Design the carrier for the bristles under a pool vacuum's floor head: four per head, 120,000 a year, always wet and chlorinated. It holds stapled nylon tufts of 3 mm diameter, set 5 mm deep, and sits in a round-ended well of 48.9 × 8.9 mm whose 1.5 mm thick roof lies 6.7 mm above the carrier's face. The roof is pierced near both long edges, 18 mm to each side of the middle, by windows 4.0 mm long and 2.3 mm wide, whose outer edges lie 4.4 mm from the well's centreline; ribs 1.4 mm wide stand 0.7 mm into the well at one end and on both sides, 15 mm from the middle toward the other end. It must go in by hand from below, and come out without tools once the head is open.

Four clips reach through the roof's windows and catch on top of it with square barbs, so brushing can't work the strip loose, while a pinch from inside frees it.

Each clip is 1.2 mm thick and bends about 0.65 mm over its free 6.5 mm on the way in: 1.5 × 1.2 × 0.65 / 6.5² = 2.8 % strain, which PP takes.

The face is 48.5 × 8.5 mm and 1.8 mm thick, with three notches that fit the well's ribs, so it goes in only one way round. Seven holes at 7 mm pitch stand in 5 mm bosses, which give the staples a 1 mm wall to bite into, and a thin web joins them. Chamfered mouths lead the tufts in. The strip is moulded with its parting at the face; seven pins form the holes, and four blades reach up to the barbs, so no slides are needed.

The model, in CadQuery:

```python
"""Brush strip. Its face lies at z = 0, and the tufts hang below it."""

import math
import cadquery as cq

THIN_WALL = 1.5  # the well's roof
RIB = 1.0  # at the tip
DRAFT = 1.0
FINE_DRAFT = 0.6  # ribs, long cores and faces that fit
LEAD_IN = 0.4
PLAY = 0.2  # between mouldings
STRIP_L, STRIP_W, STRIP_H, STRIP_FACE = 48.5, 8.5, 6.7, 1.8
TUFTS, TUFT_PITCH, TUFT_D = 7, 7.0, 3.0
TUFT_DEPTH, TUFT_BOSS_D = 5.0, 5.0
CLIP_X, CLIP_W, CLIP_T, CLIP_BARB = 18.0, 3.0, 1.2, 0.8  # two clips near each end, with square barbs
NUB_W, NUB_DEPTH, NUB_X = 1.4, 0.7, 15.0  # three nubs key the strip in its well


def slope(degrees):
    return math.tan(math.radians(degrees))


def block(x0, x1, y0, y1, z0, z1, draft=FINE_DRAFT):
    """A block that stands at z0 and narrows toward z1, or widens if the draft is negative."""
    return (
        cq.Workplane("XY", origin=((x0 + x1) / 2, (y0 + y1) / 2, z0))
        .rect(abs(x1 - x0), abs(y1 - y0))
        .extrude(z1 - z0, taper=draft)
    )


def post(x, d, z0, z1, draft=FINE_DRAFT):
    return cq.Solid.makeCone(d / 2, d / 2 - (z1 - z0) * slope(draft), z1 - z0, cq.Vector(x, 0, z0))


def across(outline, x0, x1):
    """An outline of (y, z) points, drawn out along x."""
    return cq.Workplane("YZ", origin=(x0, 0, 0)).polyline(outline).close().extrude(x1 - x0)


def nubs(z0, z1, play=0.0):
    """The three ribs in a brush's well, or with play their notches in the strip."""
    half, side, end = NUB_W / 2 + play, STRIP_W / 2 + PLAY - NUB_DEPTH - play, STRIP_L / 2 + PLAY - NUB_DEPTH - play
    return [
        block(-end - 2, -end, -half, half, z0, z1, -FINE_DRAFT),
        *(block(NUB_X - half, NUB_X + half, way * side, way * (side + 2), z0, z1, -FINE_DRAFT) for way in (1, -1)),
    ]


TUFT_XS = [(k - (TUFTS - 1) / 2) * TUFT_PITCH for k in range(TUFTS)]
CLIP_SEAT = STRIP_H + THIN_WALL + PLAY / 2  # the barbs catch on the roof of the well; with the head open, a pinch frees a worn strip

side = STRIP_W / 2
clip = [
    (side - CLIP_T, 0),
    (side, 0),
    (side + 0.08, CLIP_SEAT),
    (side + CLIP_BARB, CLIP_SEAT),
    (side + CLIP_BARB - 0.05, CLIP_SEAT + 0.5),
    (side - 0.2, CLIP_SEAT + 2.4),
    (side - CLIP_T + 0.15, CLIP_SEAT + 2.4),
]

strip = cq.Workplane("XY").slot2D(STRIP_L, STRIP_W).extrude(STRIP_FACE, taper=DRAFT)
for notch in nubs(-1, STRIP_FACE + 1, PLAY):
    strip = strip.cut(notch)

# Bosses, web and clips
strip = strip.union(block(TUFT_XS[0], TUFT_XS[-1], -RIB / 2 - 0.1, RIB / 2 + 0.1, 1, STRIP_H - 1))
for x, way in ((x, way) for x in (CLIP_X, -CLIP_X) for way in (1, -1)):
    strip = strip.union(
        across([(way * y, z) for y, z in clip], x - CLIP_W, x + CLIP_W).intersect(
            block(x - CLIP_W / 2, x + CLIP_W / 2, -STRIP_W, STRIP_W, 0, 2 * STRIP_H)
        )
    )
for x in TUFT_XS:
    strip = (
        strip.union(cq.Workplane(obj=post(x, TUFT_BOSS_D, 1, STRIP_H)))
        .cut(cq.Workplane(obj=post(x, TUFT_D, 0, TUFT_DEPTH)))
        .cut(cq.Workplane(obj=post(x, TUFT_D + 2 * LEAD_IN, 0, 2 * LEAD_IN, 45)))
    )

result = strip
```
